Blood tubes lie on a soft pad in this tray, which rocks 25° each way about its long axis.

- Pad: 288 × 110 mm and 5.5 mm high, laid in loose and lifted out by hand. Its underside has a hollow over each of the tray's screws, 10 mm across and 0.9 mm deep.
- Tubes lie across the tray. The smallest have their centre line 9 mm above the tray's floor; the longest are 110 mm and must fit too. A wet tube must not slide out.
- Carrier beneath: a flat bed 226 × 36 mm with three M4 threads on its centre line, at −105, 0 and 105 mm from the middle. The tray is earthed through this joint.
- Screws: countersunk, 90°, head 7.5 mm.
- Fixed housings stand 296 mm apart at the ends. A rail on each reaches 8 mm in under the tray and clears it by 2 mm throughout the stroke; a tray pushed about 3° further comes to rest on it.
- Spills must drain away. Wiped with 70% ethanol or dilute bleach.
- A hand may lean on an edge with 100 N.
- Yearly need: 2,000.

The pad and the longest tube fix the width: 114 mm outside leaves 111 mm between the sides, 0.5 mm each side of the pad and 1 mm over a 110 mm tube. A length of 290 mm leaves 3 mm to each housing.

It is a plain channel of 1.5 mm 5052-H32, laser cut and bent twice, then powder coated. The ends stay open, so spills drain and the brake's punch has room. The lips stand 13.5 mm above the floor, higher than a small tube's centre line, so they catch its end. Their top corners are rounded to 1 mm.

The countersinks are 6.8 mm across, smaller than the 7.5 mm heads. They are kept free of powder for the earth path, and the heads cover the bare metal.

Under a hand at mid length, a strip 100 mm long would carry 100 × 38 / 37.5 = about 100 MPa, against a yield of 193. A push on a corner is harder on it, and is to be tested. So is the hand at mid length once the tray rests on both rails: each then pushes up on an end, about 37 mm from the middle line, with up to 100 × 56 / 37 / 2 = about 76 N.

The part in CadQuery (millimetres):

```python
"""Tray."""

import cadquery as cq

M4_CLEAR = 4.8
TRAY_L = 290
TRAY_W = 114
TRAY_T = 1.5
LIP = 15
LIP_R = 1  # blunts the lips' corners
TRAY_SCREWS = (-105, 0, 105)
SINK_D = 6.8


def folded(length, width, height, thickness, radius=None):
    """A sheet folded up along both long sides, given its outside sizes; the inner radius is one thickness unless given."""
    radius = radius or thickness
    inside = (
        cq.Workplane("XY", origin=(0, 0, thickness))
        .box(length, width - 2 * thickness, height, centered=(True, True, False))
        .edges("|X and <Z")
        .fillet(radius)
    )
    return (
        cq.Workplane("XY")
        .box(length, width, height, centered=(True, True, False))
        .edges("|X and <Z")
        .fillet(thickness + radius)
        .cut(inside)
    )


tray = folded(TRAY_L, TRAY_W, LIP, TRAY_T).edges("|Y and >Z").fillet(LIP_R)
tray = (
    tray.copyWorkplane(cq.Workplane("XY", origin=(0, 0, TRAY_T)))
    .pushPoints([(x, 0) for x in TRAY_SCREWS])
    .cskHole(M4_CLEAR, SINK_D, 90)
)

result = tray
```
